This is the root of a robot hand, and plugs into a collar on the arm; heights count from the arm's tool flange, and angles from the way the palm looks. The collar has a 32 mm bore, ends at 21 mm with a 40 mm outside, and has holes for three radial M4 screws at 16 mm height (0, 135 and 225 degrees) and open slots 10 mm wide at 90 and 270 degrees, one of which must show an M8x1 socket, whichever hand is built. The palm's 3 mm frame plate stands at 24 mm height, its front face 5 mm behind the axis, with two M3 screws 12 mm apart at 31 mm; the socket's 2 mm lead must get through to the palm. Count on 49 N across the hand at 110 mm height, and on 200 pieces a year.

Most of the part is round, so it is turned from 6061 bar, then milled and drilled.

A 31.97 mm spigot, 12 mm long, fills the collar. A 3 mm rim of 40 mm rests on the collar's end and forms the shoulder for the frame plate. Above it stands a 24 mm tongue, milled flat 5 mm behind the axis, where the plate lies.

If the hand is pushed toward the palm side, the plate pivots on the tongue's top edge at 36 mm. The screws then hold 49 x 74 / 5 = 725 N, or 363 N each, which is modest for M3.

The spigot is hollow, 20 mm inside, which leaves a 6 mm wall for the M4 threads and room behind the socket. Both sides have an M8x1 thread, so one part serves right and left hands, with a plug in the unused port. A 7 mm hole, 3 mm off the axis, takes the lead up and keeps more than 1 mm from the M3 threads.

The model, in CadQuery:

```python
"""Wrist stub."""

import math
import cadquery as cq

PITCH = 0.5                                     # M3
FIT = 0.03
EDGE = 0.3
ADAPTER_NECK, ADAPTER_TO, ADAPTER_BORE = 40, 21, 32
ADAPTER_Z, ADAPTER_ANGLES = 16, (0, 135, 225)   # of the screws that hold the hand in it
LOW, SHOULDER, TONGUE, TO = 9, 24, 24, 36
SCREWS = (6, 31)
BORE, BORE_TO = 20, 20
WAY, WAY_X = 7, 3
HAND_SOCKET = 8                                 # M8, IEC 61076-2-104
PLATE_X, PLATE = -8, 3                          # frame plate inside the palm


def polar(r, degrees, z=0.0):
    return (r * math.cos(math.radians(degrees)), r * math.sin(math.radians(degrees)), z)


def radial_hole(d, angle):
    """What a hole through the spigot's wall takes away."""
    plane = cq.Plane(origin=polar(BORE / 2 - 3, angle, ADAPTER_Z), xDir=polar(1, angle + 90), normal=polar(1, angle))
    return cq.Workplane(plane).circle(d / 2).extrude((ADAPTER_BORE - BORE) / 2 + 3.3)


def frame_screw(side):
    """An M3 thread 6 deep, with its drilled run-out."""
    tap, drill, thread = 3 / 2, (3 - PITCH) / 2, 6
    depth = thread + 3 * PITCH
    return (
        cq.Workplane("XY", origin=(PLATE_X + PLATE, side * SCREWS[0], SCREWS[1]))
        .polyline([(-0.3, 0), (-0.3, tap), (thread, tap), (thread, drill), (depth, drill), (depth + 0.6 * drill, 0)])
        .close()
        .revolve(360, (0, 0), (1, 0))
    )


spigot, neck, tongue = (ADAPTER_BORE - FIT) / 2, ADAPTER_NECK / 2, TONGUE / 2

stub = (
    cq.Workplane("XZ")
    .polyline([
        (BORE / 2, LOW),
        (spigot - 0.5, LOW), (spigot, LOW + 0.5),
        (spigot, ADAPTER_TO),
        (neck - EDGE, ADAPTER_TO), (neck, ADAPTER_TO + EDGE),
        (neck, SHOULDER - 0.5), (neck - 0.5, SHOULDER),
        (tongue, SHOULDER),
        (tongue, TO - 0.5), (tongue - 0.5, TO),
        (0, TO),
        (0, BORE_TO + BORE / 2 * math.tan(math.radians(20))),
        (BORE / 2, BORE_TO),
    ])
    .close()
    .revolve(360, (0, 0), (0, 1))
)

# flat for the frame plate
stub = stub.cut(
    cq.Workplane("XY", origin=(PLATE_X + PLATE - 10, 0, SHOULDER)).box(20, 40, 20, centered=(True, True, False))
)

for side in (-1, 1):
    stub = stub.cut(frame_screw(side), clean=False)

for angle in ADAPTER_ANGLES:
    stub = stub.cut(radial_hole(4, angle), clean=False)

# For the hand's socket on the little finger's side, and a blanking plug on the other.
for angle in (-90, 90):
    stub = stub.cut(radial_hole(HAND_SOCKET, angle), clean=False)

# way from the bore up through the tongue
stub = stub.cut(
    cq.Workplane("XY", origin=(WAY_X, 0, BORE_TO)).circle(WAY / 2).extrude(TO - BORE_TO + 0.3),
    clean=False,
)

result = stub
```
